A small walking robot's torso is two identical plates clamping four servos. Datum: midway between the hip axes, on the face touching the hip servos; x sideways, y up, z toward the other plate. Millimetres.

- Hip servos: 40.5 deep, axes along z at (±31.5, 0), each with a 13 boss and a turning 20 disc. Pilot holes for 2 mm screws: (±11.5, ±7) and (±4.5, 0) on one face, (±4.2, ±7.3) on the other.
- Shoulder servos: axes along x at y 100, z 20.25; faces at x ±29 and ±69.5; top at y 110. Outer face: 13 boss, pilot hole (y 80, z 13.25), M2 thread (92.7, 12.95), and a 20 disc turning 2.5 away. Inner face: M2 thread (107.3, 12.95).
- M3 fixings: controller (±18, 26 and 81), head bracket (±7.3, 78), chest cover (±56, 65.5).
- Each servo stalls at 1.27 N·m.
- 1,000 a year.

The plate must hold four servos on faces that lie in two directions, so it is one bent sheet. I use 1.5 mm 5052-H32, laser-cut and bent, as 1,000 a year will not pay for a die.

Side flanges lie on the shoulder servos' outer faces. They stop 0.3 short of mid-depth, so two plates meet without touching, and a 15 mm round cut clears the boss. The M2 screw there sits under the turning disc. A pan head on the sheet would stand about 3.1 off the case, where only 2.5 is free, so the hole is countersunk, and drilled after bending.

A 9 mm high tab folds onto each servo's inner face. Two bends separate its hole from the flange's, so it is opened to 2.4.

At the hips the edge keeps 12 mm from each axis, which leaves boss and disc free. The hole patterns for both servo faces are in every plate, so front and back are one part. Two windows save mass.

The model, in build123d:

```python
"""Torso plate. Front and back alike. The outer face lies on z = 0; the flanges rise toward the other plate."""

from build123d import *

SHEET = 1.5
BEND_R = SHEET  # every bend has an inside radius of one thickness
BEND = BEND_R + SHEET  # from a square bend's outer face to where its flats begin
M3_CLEAR = 3.2
PILOT_CLEAR = 2.2
COUNTERSINK = 3.9  # 90 degrees; a screw under a horn's rim has a sunk head for a pan head, so that the horn and its screws' tips pass over it
SERVO_H = 40.5
SERVO_NOSE = 10  # axis to the near end
FACE = SERVO_H / 2
PATTERN, RING, CORNER = 20, 7, 7.3  # pilot holes lie round a point 20 behind the axis
RING_HOLES = [(-PATTERN, RING), (-PATTERN, -RING), (-PATTERN - RING, 0)]  # output face
CORNER_HOLES = [(-PATTERN + a * CORNER, b * CORNER) for b in (1, -1) for a in (1, -1)]  # idler face
BOSS_ROOM = 7.5
HIP_X, SHOULDER_Z, SWING_FACE = 31.5, 100, 69.5
TORSO_HALF, TORSO_TOP = SWING_FACE + SHEET, SHOULDER_Z + SERVO_NOSE
PLATE_Y = FACE + SHEET
FLANGE_FOOT, FLANGE_GAP = 69, 0.3
FLANGE_SINKS = [((s * TORSO_HALF, SHOULDER_Z - CORNER, PLATE_Y - CORNER), (-s, 0, 0)) for s in (1, -1)]  # mouth, direction, in the plate's coordinates
NECK_X = SWING_FACE - SERVO_H  # the neck tab lies flat on the shoulder servo; it springs over the case's chamfer, or is drawn in, by the 0.15 that its bend may be off
NECK_TAB_H, NECK_FLOOR = 9, (19, 93)
NECK_TAB_D, NECK_TAB_FOOT_D, NECK_TAB_KNEE, NECK_TAB_R = 18.5, 16, 3.5, 2  # the tab's end is rounded round its screw, and slants back below it
NECK_TAB_HOLE = 2.4  # M2, medium clearance, as two bends lie between it and the flange's holes
WAIST, HIP_ROOM, PELVIS_FOOT = 36.5, 12, -10.5
PLATE_HOLES = [(41.5, 99), (55.5, 99), (41.5, 85), (55.5, 85), (48.5, 45), (40.5, 28.5), (7.5, 18.5), (18, 33)]
COVER_BOLT, MOUNT_BOLT = (56, 65.5), (7.3, 78)
WING_WINDOW = [(35.5, 62, 2), (4, 49.5, 1.5), (4, 35, 1.5), (9, 35, 2)]
BOARD_Z = 53.5
BOARD_HOLES = [(a * 18, b * 27.5) for a in (1, -1) for b in (1, -1)]


def outline(*corners):
    """A closed figure through corners (x, y), or (x, y, radius) where one is rounded."""
    area = sum(p[0] * q[1] - q[0] * p[1] for p, q in zip(corners, corners[1:] + corners[:1]))
    with BuildSketch(mode=Mode.PRIVATE) as figure:
        Polygon(*[c[:2] for c in corners[::1 if area > 0 else -1]], align=None)
        for c in corners:
            if len(c) == 3:
                fillet(figure.vertices().sort_by_distance((*c[:2], 0))[0], c[2])
    return figure.sketch


def bent(*line, sheet=SHEET):
    """The section of a bent sheet: one face follows the line, and the metal lies to its left."""
    points = [Vector(p) for p in line]
    ways = [(b - a).normalized() for a, b in zip(points, points[1:])]
    near, far = [], []
    for p, a, b in zip(points, ways[:1] + ways, ways + ways[-1:]):
        q = p + Vector(-a.Y - b.Y, a.X + b.X) * (sheet / (1 + a.dot(b)))
        radii = [(), ()] if a is b else [(2 * sheet,), (sheet,)][::1 if a.cross(b).Z > 0 else -1]
        near.append((p.X, p.Y, *radii[0]))
        far.append((q.X, q.Y, *radii[1]))
    return outline(*near, *far[::-1])


def both_sides(points):
    """The points, then their mirror images across x = 0 in reverse order."""
    return [*points, *[(-p[0], *p[1:]) for p in points[::-1]]]


def mouths(holes):
    """The planes, facing outward, in which holes (mouth, direction) begin."""
    return [Plane(mouth, z_dir=-Vector(inward)) for mouth, inward in holes]


tab_root, tab_foot = NECK_X - SHEET + BEND, TORSO_TOP - NECK_TAB_H
relief, flange_root = tab_foot - SHEET, TORSO_HALF - BEND
panel = outline(*both_sides([
    (HIP_X - HIP_ROOM, PELVIS_FOOT, 2), (HIP_X - HIP_ROOM, HIP_ROOM, HIP_ROOM), (WAIST, HIP_ROOM, 2), (flange_root - SHEET, FLANGE_FOOT, 1),
    (flange_root, FLANGE_FOOT), (flange_root, TORSO_TOP), (tab_root, TORSO_TOP), (tab_root, relief), (NECK_X, relief), (*NECK_FLOOR, 2)]))
flange = bent((flange_root - 1, 0), (TORSO_HALF, 0), (TORSO_HALF, PLATE_Y - FLANGE_GAP))
tab = bent((NECK_X - SHEET, NECK_TAB_D), (NECK_X - SHEET, 0), (tab_root + 1, 0))
top = Plane.XZ.offset(-TORSO_TOP)
with BuildPart() as plate:
    extrude(top * flange, amount=TORSO_TOP - FLANGE_FOOT, dir=(0, -1, 0))
    with BuildSketch(Plane.YZ.offset(SWING_FACE)):  # the shoulder servo's output face
        with Locations((SHOULDER_Z, PLATE_Y)):
            Circle(BOSS_ROOM)
            with Locations(*[(x, -y) for x, y in (RING_HOLES[0], *CORNER_HOLES[:2])]):
                Circle(PILOT_CLEAR / 2)
    extrude(amount=SHEET, mode=Mode.SUBTRACT)
    extrude(top * tab, amount=NECK_TAB_H, dir=(0, -1, 0))
    with BuildSketch(Plane.YZ.offset(NECK_X)):  # the tab is screwed down on its idler face
        with Locations((SHOULDER_Z + CORNER, PLATE_Y - CORNER)):
            Circle(NECK_TAB_HOLE / 2)
        add(outline((tab_foot, NECK_TAB_FOOT_D), (tab_foot + NECK_TAB_KNEE, NECK_TAB_D), (tab_foot, NECK_TAB_D)))
    extrude(amount=-SHEET, mode=Mode.SUBTRACT)
    fillet(plate.edges().filter_by(Axis.X).sort_by_distance((NECK_X, TORSO_TOP, NECK_TAB_D))[0], NECK_TAB_R)
    mirror(about=Plane.YZ)
    with Locations(*mouths(FLANGE_SINKS)):
        CounterSinkHole(PILOT_CLEAR / 2, COUNTERSINK / 2, SHEET, 90)
    extrude(panel, amount=SHEET)
    with BuildSketch():
        add(outline(*WING_WINDOW))
        with Locations(*PLATE_HOLES, COVER_BOLT, MOUNT_BOLT, *[(x, BOARD_Z + y) for x, y in BOARD_HOLES[:2]]):
            Circle(M3_CLEAR / 2)
        with Locations(*[(HIP_X + x, y) for x, y in RING_HOLES + CORNER_HOLES[1::2]]):
            Circle(PILOT_CLEAR / 2)
        mirror(about=Plane.YZ)
    extrude(amount=SHEET, mode=Mode.SUBTRACT)

result = plate.part
```
